In a lift drive, a ball nut turns on a standing 25 mm screw, and this part drives the nut from below. The nut's end face is the datum: it is 52 mm in diameter with six M5 threads, 13 mm deep, on a 40 mm circle. An HTD 5M belt, 15 mm wide, runs from 18.5 to 33.5 mm below that face. It comes from a 60-tooth pulley that has a flange under the belt, and the nut must turn at the same speed, up to 1,200 rpm. Belt pull peaks at 375 N. The screw's foot can come up to 35 mm below the datum in an overrun, and the belt must come off downward. The drive reverses often, so inertia counts. Yearly need: 20.

Equal speed means 60 teeth here too, which gives an outside diameter of 94.35 mm. Aluminium 6061-T6 keeps the inertia low, and hard anodising protects the teeth from the belt. The blank is turned, then its grooves are milled from the lower end with a 3 mm end mill, since a hob would run into the flange.

The toothed band is 17 mm wide for the 15 mm belt. Its only flange is above the belt; with the other pulley's flange below, the belt is trapped, yet it still slips off downward. A 60 mm hub bridges the distance up to the nut, and a recess 52 mm wide and 2 mm deep centres the pulley on it. The 27 mm bore clears the screw by 1 mm.

Peak torque is 375 N x 47.7 mm = 18 N m. Six M5 screws at 8 kN each hold 6 x 8,000 x 0.15 x 0.020 = 144 N m by friction, so no key is needed. Their heads are sunk 6 mm, because the pulley already fills the 35 mm above the screw's foot.

CAD program (FreeCAD, mm):

```python
"""Nut pulley. Z points up; the nut's end face, the brief's datum, lies at z = 36, and the pulley's lower face at z = 1."""

import math
import FreeCAD as App
import Part
from FreeCAD import Vector


def circle(count, diameter, first=0, centre=(0, 0)):
    """Points evenly spaced on a bolt circle."""
    return [polar(diameter / 2, first + 360 * k / count, centre) for k in range(count)]


def polar(radius, angle, centre=(0, 0)):
    return centre[0] + radius * math.cos(math.radians(angle)), centre[1] + radius * math.sin(math.radians(angle))


def tip(pulley):
    """Outside diameter of an HTD pulley."""
    pitch, count = PULLEYS[pulley]
    return round(count * pitch / math.pi - 2 * PITCH_LINE[pitch], 2)


LEAD_IN = 0.5
CLEARANCE = {3: 3.4, 4: 4.5, 5: 5.5, 6: 6.6, 8: 9, 10: 11}
COUNTERBORE = {3: 6, 4: 7.5, 5: 9.5, 6: 10.5, 8: 14, 10: 17}
PULLEYS = {"motor": (5, 24), "lift": (5, 60), "shoulder": (8, 74), "elbow": (8, 37), "post": (8, 24), "wrist": (8, 48), "idler": (8, 24)}
PITCH_LINE = {5: 0.57, 8: 0.69}
GROOVE = {5: (2.15, 1.55, 0.48), 8: (3.6, 2.6, 0.8)}
BELT_FLANGE = 6
ROTARY_NUT_D = 52
ROTARY_NUT_SCREWS = circle(6, 40)
PULLEY_H = 18
NUT_PULLEY = (1, [(tip("lift"), PULLEY_H), (tip("lift") + BELT_FLANGE, 20), (60, 38)], [(27, 36), (ROTARY_NUT_D, 38)])


def spin(points):
    """A solid turned about Z from its (radius, z) corners."""
    corners = [Vector(r, 0, z) for r, z in points]
    face = Part.Face(Part.makePolygon(corners + corners[:1]))
    return face.revolve(Vector(0, 0, 0), Vector(0, 0, 1), 360)


def groove(pulley):
    """The groove on +x as three arcs of three points, tip, root and tip."""
    (depth, root, edge), outside = GROOVE[PULLEYS[pulley][0]], tip(pulley) / 2
    middle, corner = outside - depth + root, outside - edge
    mouth = math.degrees(math.acos((middle ** 2 + corner ** 2 - (root + edge) ** 2) / (2 * middle * corner)))
    x, y = polar(corner, mouth)
    flank = math.degrees(math.atan2(-y, middle - x)) % 360 - 360
    side = [polar(edge, a, (x, y)) for a in (flank, (flank + mouth) / 2, mouth)]
    return [[(x, -y) for x, y in side[::-1]], [(side[0][0], -side[0][1]), (middle - root, 0), side[0]], side]


def teeth(pulley, start, end):
    """The toothed rim, solid to the centre."""
    count, outside = PULLEYS[pulley][1], tip(pulley)
    turned = lambda points, k: [polar(math.hypot(*p), math.degrees(math.atan2(p[1], p[0])) + 360 * k / count) for p in points]
    arcs = groove(pulley)
    arcs.append([arcs[2][2], polar(outside / 2, 180 / count), *turned(arcs[0][:1], 1)])
    edges = []
    for k in range(count):
        for arc in arcs:
            edges.append(Part.Arc(*[Vector(x, y, start) for x, y in turned(arc, k)]).toShape())
    return Part.Face(Part.Wire(edges)).extrude(Vector(0, 0, end - start))


def counterbore(spots, size, depth, deep):
    """Tools for screw holes that go up from their heads at the spots."""
    wide, narrow = COUNTERBORE[size] / 2, CLEARANCE[size] / 2
    return [Part.makeCylinder(wide, deep, p).fuse(Part.makeCylinder(narrow, depth, p)) for p in spots]


bottom, outside, inside = NUT_PULLEY
flange_r, flange_top = outside[1][0] / 2, outside[1][1]
hub_r, top = outside[2][0] / 2, outside[2][1]
bore_r, nut_face = inside[0][0] / 2, inside[0][1]
recess_r = inside[1][0] / 2

# Belt flange and hub
hub = spin([
    (0, PULLEY_H),
    (flange_r - LEAD_IN, PULLEY_H),
    (flange_r, PULLEY_H + LEAD_IN),
    (flange_r, flange_top - LEAD_IN),
    (flange_r - LEAD_IN, flange_top),
    (hub_r, flange_top),
    (hub_r, top - LEAD_IN),
    (hub_r - LEAD_IN, top),
    (0, top),
])

# Bore and nut recess
bore = spin([
    (0, bottom),
    (bore_r + LEAD_IN, bottom),
    (bore_r, bottom + LEAD_IN),
    (bore_r, nut_face - LEAD_IN),
    (bore_r + LEAD_IN, nut_face),
    (recess_r, nut_face),
    (recess_r, top - LEAD_IN),
    (recess_r + LEAD_IN, top),
    (0, top),
])

part = teeth("lift", bottom, PULLEY_H).fuse(hub).cut(bore)
for screw in counterbore([Vector(x, y, bottom) for x, y in ROTARY_NUT_SCREWS], 5, 35, 6):
    part = part.cut(screw)

result = part.removeSplitter()
Part.show(result)
```
